A ball screw, held in bearings at one end only, spins at up to 3,000 rpm inside a hollow rod that slides along it. Its free end needs steadying.

- The screw's tip is a 10 mm journal with 10 mm of length between a 16 mm shoulder and a retaining clip.
- The rod's bore is drawn tube left as it comes, nominally 25 mm. The rod has its own guides, so the two are never perfectly in line.
- The part must limit whip, not guide the rod.
- It must run quietly, without oil beyond stray grease, and must not score the screw or the bore.
- Temperature up to 40 °C.
- 360 a year, one to each screw.

Because the rod has its own guides, a close fit here would fight them. The bush should touch only when the screw begins to whip. I make it 24.6 mm across, with 0.4 mm of play in the raw 25 mm bore. Warming by 20 °C grows acetal of this size by about 0.05 mm, so the play remains.

Acetal runs nearly dry against steel, does not score it and turns easily from rod. The bore is 10.1 mm, loose on the journal, so the bush may slip there or in the rod, wherever friction is lower. Its length of 9.8 mm leaves 0.2 mm between shoulder and clip, enough to turn freely without rattling far. Chamfers of 0.5 mm let the rod's end slide over it during assembly.

CAD program (CadQuery, mm):

```python
"""Tip bush."""

import cadquery as cq

TIP_PLAY = 0.4
ROD_BORE = 25
SEAT_D = 10
TIP_L = 10
LEAD_IN = 0.5

result = (
    cq.Workplane("XY")
    .circle((ROD_BORE - TIP_PLAY) / 2)
    .circle((SEAT_D + 0.1) / 2)
    .extrude(TIP_L - 0.2)
    .edges("%CIRCLE")
    .chamfer(LEAD_IN)
)
```
